Between a gear's output and the forearm it rolls, a robot needs a joining piece that can be screwed to the gear first and take the forearm afterwards. With the output face as datum, the output is Ø62 mm, stands 4 mm out of a fixed housing of Ø74 mm, and has eight M4 threads on Ø46 mm; the forearm's root is Ø120 mm, lies 9 mm ahead, has a Ø70 mm register and a Ø6 mm dowel hole on Ø92 mm, and brings twelve M4 screws on Ø106 mm, three in each of four pockets, 12° apart, with the dowel midway between two pockets. The gear's input shaft, Ø26 mm and turning fast, stands 1 mm out of the output face. A cable sleeve of Ø18.8 mm passes through the middle; two M3 screws, 15 mm to one side of the axis and 12.8 mm apart, hold it together with a harness bracket. On the opposite side, in line with the middle of a pocket, a groove 2.5 mm wide in the rim marks the joint's zero, and a rubber lip of about Ø110 mm runs on the rear face, 4 mm behind the datum. Bending reaches 200 N m and torque 56 N m; the yearly need is 500.

Everything here is round and concentric, so the collar is turned from 6061-T6 bar and then drilled. It is a disc of Ø120 mm and 13 mm thick, which fills the space from the sealing lip to the forearm.

A Ø62 mm bore centres it on the output. The rear face lies level with the fixed housing, so a relief of Ø77 mm and 1.5 mm deep keeps the two from rubbing. A web 9 mm thick takes the gear's screws, and a Ø19 mm bore passes the sleeve. The web also has the two M3 threads for the sleeve, and a recess of Ø28 mm and 2 mm deep in its back clears the input shaft.

In front, a ring of Ø69.96 mm and 3 mm high centres the forearm, and the dowel sets its angle. The worst of the twelve M4 screws sees 4 × 200 / (12 × 0.106) = 630 N from bending, well under its preload. Their threads are 7.5 mm deep and blind, so the lip's track on the rear face stays whole.

CAD program (CadQuery, mm):

```python
"""Forearm collar."""

import math
import cadquery as cq

J4_SEAM = 115.5  # from the elbow's axis to the middle of the gap behind the collar; J4_SEAT and COLLAR_END count from there too
SEAM = 1  # running gap at each seam
LEAD = 0.5  # lead-in chamfer
FIT = 0.04
MARK_D = 2.5
M4_PITCH, M4_CLEAR = 0.7, 4.5
GEAR_BODY, GEAR_OUT_Z, GEAR_BORE, GEAR_SHAFT = 74, 19, 21, 26
GEAR_OUT_D, GEAR_OUT_PCD, GEAR_OUT_COUNT = 62, 46, 8
PILOT = 3  # the height of a pilot, though the output's bore has only 2.5 here
BUNDLE, WEB, SLEEVE_R = 7.5, 9, 16.3
SLEEVE_PLAY = 1
TONGUE_T = 1.5
TONGUE_FOOT = 11
COLLAR_R = 60
J4_SEAT = 101
COLLAR_END, COLLAR_SPIGOT = 129, 70
DOWEL_D = 6
ROOT_PCD = 106
ROOT_PITCH = 12
ROOT_BORE = 60


def at_angles(d, angles):
    return [(d / 2 * math.cos(math.radians(a)), d / 2 * math.sin(math.radians(a))) for a in angles]


def tap_drill(d, pitch):
    return round(d - pitch + 0.01, 1)


def tongue_x():
    """The middle of the harness bracket's foot; its screws lie 1 mm nearer the axis."""
    return -BUNDLE - 2 * TONGUE_T - TONGUE_FOOT / 2


def sleeve_screws():
    x = tongue_x() + 1
    return [(x, s * math.sqrt(SLEEVE_R**2 - x**2)) for s in (-1, 1)]


def output_steps(deep):
    """A link's bore on a gear's output, which lies deep behind the link's face."""
    return [
        (GEAR_BODY + 3, deep - min(PILOT, deep - 1.5)),
        (GEAR_OUT_D, deep),
        (GEAR_SHAFT + 2, deep + 2),
        (GEAR_BORE - 2 * SLEEVE_PLAY, deep + WEB),
    ]


ROOT_SCREWS = at_angles(ROOT_PCD, [90 * k + j * ROOT_PITCH for k in range(4) for j in (-1, 0, 1)])
ROOT_DOWEL = at_angles(ROOT_PCD - 14, [45])


def broken(profile, size=LEAD):
    """Chamfers each square outer corner of a clockwise profile."""
    corners = [cq.Vector(*p) for p in profile]
    points = []
    for k, p in enumerate(corners):
        before = (p - corners[k - 1]).normalized()
        after = (corners[(k + 1) % len(corners)] - p).normalized()
        if before.cross(after).z < -0.99:
            points += [p - before * size, p + after * size]
        else:
            points.append(p)
    return [(p.x, p.y) for p in points]


def output_bore(under):
    """The bore of a disc on a gear's output, from its underside to its top; z = 0 on the output."""
    points, top = [], -under
    for d, depth in output_steps(under):
        points += [(d / 2, top), (d / 2, depth - under)]
        top = depth - under
    return points


J4_OUTPUT = J4_SEAT + GEAR_OUT_Z
COLLAR_UNDER, COLLAR_TOP = J4_OUTPUT - J4_SEAM - SEAM / 2, COLLAR_END - J4_OUTPUT
COLLAR = broken(output_bore(COLLAR_UNDER) + [
    (ROOT_BORE / 2 - 1, COLLAR_TOP),
    (ROOT_BORE / 2 - 1, COLLAR_TOP + PILOT),
    ((COLLAR_SPIGOT - FIT) / 2, COLLAR_TOP + PILOT),
    ((COLLAR_SPIGOT - FIT) / 2, COLLAR_TOP),
    (COLLAR_R, COLLAR_TOP),
    (COLLAR_R, -COLLAR_UNDER),
])
COLLAR_T = COLLAR_TOP + COLLAR_UNDER

collar = (
    cq.Workplane("XZ")
    .polyline(COLLAR)
    .close()
    .revolve(360, (0, 0), (0, 1))
    .copyWorkplane(cq.Workplane("XY", origin=(0, 0, COLLAR_TOP)))
    .polarArray(GEAR_OUT_PCD / 2, 0, 360, GEAR_OUT_COUNT)
    .hole(M4_CLEAR, WEB)
    .pushPoints(sleeve_screws())
    .hole(3, WEB)
    .pushPoints(ROOT_SCREWS)
    .hole(4, 7.5)
    .pushPoints(ROOT_SCREWS)
    .hole(tap_drill(4, M4_PITCH), 7.5 + 3 * M4_PITCH)
    .pushPoints(ROOT_DOWEL)
    .hole(DOWEL_D - 0.03, COLLAR_T)
    .pushPoints([(COLLAR_R, 0)])
    .hole(MARK_D, COLLAR_T)
)

result = collar
```
